Top of the rotating bell of a drone motor. It links the magnet ring to the shaft and gives the propeller its seat. Heights are from the motor's mounting face.

- Steel ring: 38.5 mm outside, 35 mm bore, top at 24.5 mm.
- Inside the ring: 14 magnets, 6.2 mm wide, evenly spaced, tops at 22.8 mm.
- Shaft: 6.03 mm seat from 25.5 to 30.7 mm, with an 8.8 mm collar just below it.
- Propeller: 19 mm hub, landing at 31 mm; its nut clamps with about 1,500 N.
- Fixed stator inside: 32 mm across up to 22.8 mm, with coils up to 24.9 mm within a radius of 14.8 mm.
- The coils need cooling air.
- Torque 0.62 N m, speed up to 20,000 rpm.
- 8,000 a year.

At 20,000 rpm the ring must run true to the shaft. I turn the 6 mm bore and the ring's spigot in one chucking, in 7075-T6. The spigot is 0.06 mm over the ring's bore and is pressed in.

Its lower edge has 14 notches, 6.3 mm wide and 1 mm deep. The ribs between them space the magnets, and clear the stator by 0.5 mm.

Four swept spokes, 3.6 mm wide, join hub and rim, with open windows between them for air. Torque puts only about 10 N on each (0.62 N m / 4 / 16 mm). The underside stays 0.6 mm above the coils.

The clamp load runs straight down through the 14 mm seat to the shaft's collar, so the spokes don't carry it. The crown slopes from seat to rim, which takes mass off the outside.

The model, in build123d:

```python
"""Motor cap."""

from build123d import *

EDGE = 0.3  # lead-in of turned pieces
STATOR_H = 15
STATOR_Z = 7.8
POLES = 14
MAGNET_W = 6.2
BELL_D, BELL_Z, RING_H = 38.5, 6.5, 18
RING_BORE = 35  # the wall carries the magnets' flux below the steel's knee
RIM_Z, RIM_W, RIM_EDGE, SEAT_Z, SEAT_D, SEAT_STEP = 27, 2.2, 0.6, 31, 14, 1.2
CAP_BORE, CAP_UNDER_Z, SPIGOT_BORE, RIB_H, RIB_PLAY = 6, 25.5, 33, 1, 0.1
SPOKES, SPOKE_W, SPOKE_OFFSET, SPOKE_ROOT_D, SPOKE_FILLET = 4, 3.6, 4, 16.4, 1.7
RING_PRESS = 0.06


def half_section(points):
    """The face (radius, z) that is revolved about Z."""
    return Face(Wire.make_polygon([(r, 0, z) for r, z in points]))


MAGNET_TOP_Z = STATOR_Z + STATOR_H
RING_TOP_Z = BELL_Z + RING_H


def cap_windows():
    """What lies between the swept spokes."""
    with BuildSketch(mode=Mode.PRIVATE) as windows:
        Circle(SPIGOT_BORE / 2 - 0.3)
        Circle(SPOKE_ROOT_D / 2, mode=Mode.SUBTRACT)
        with PolarLocations(0, SPOKES):
            with Locations((BELL_D / 4, SPOKE_OFFSET)):
                Rectangle(BELL_D / 2, SPOKE_W, mode=Mode.SUBTRACT)
        fillet([v for v in windows.vertices() if min(abs(v.X), abs(v.Y)) > 0.1], SPOKE_FILLET)
    return windows.sketch


bore, spigot, rim, rib_z = CAP_BORE / 2, (RING_BORE + RING_PRESS) / 2, BELL_D / 2, MAGNET_TOP_Z - RIB_H
with BuildPart() as cap:
    revolve(half_section([(bore, CAP_UNDER_Z + EDGE), (bore + EDGE, CAP_UNDER_Z), (SPIGOT_BORE / 2, CAP_UNDER_Z), (SPIGOT_BORE / 2, rib_z), (spigot - EDGE, rib_z),
                          (spigot, rib_z + EDGE), (spigot, RING_TOP_Z), (rim, RING_TOP_Z), (rim, RIM_Z - RIM_EDGE), (rim - RIM_EDGE, RIM_Z), (rim - RIM_W, RIM_Z),
                          (SEAT_D / 2, SEAT_Z - SEAT_STEP), (SEAT_D / 2, SEAT_Z), (bore, SEAT_Z)]), Axis.Z)
    extrude(cap_windows(), amount=SEAT_Z, dir=(0, 0, 1), mode=Mode.SUBTRACT)
    with BuildSketch(Plane.XY.offset(rib_z)):  # notches that space the magnets
        with PolarLocations(spigot - 1, POLES):
            Rectangle(4, MAGNET_W + RIB_PLAY)
    extrude(amount=RIB_H, mode=Mode.SUBTRACT)

result = cap.part
```
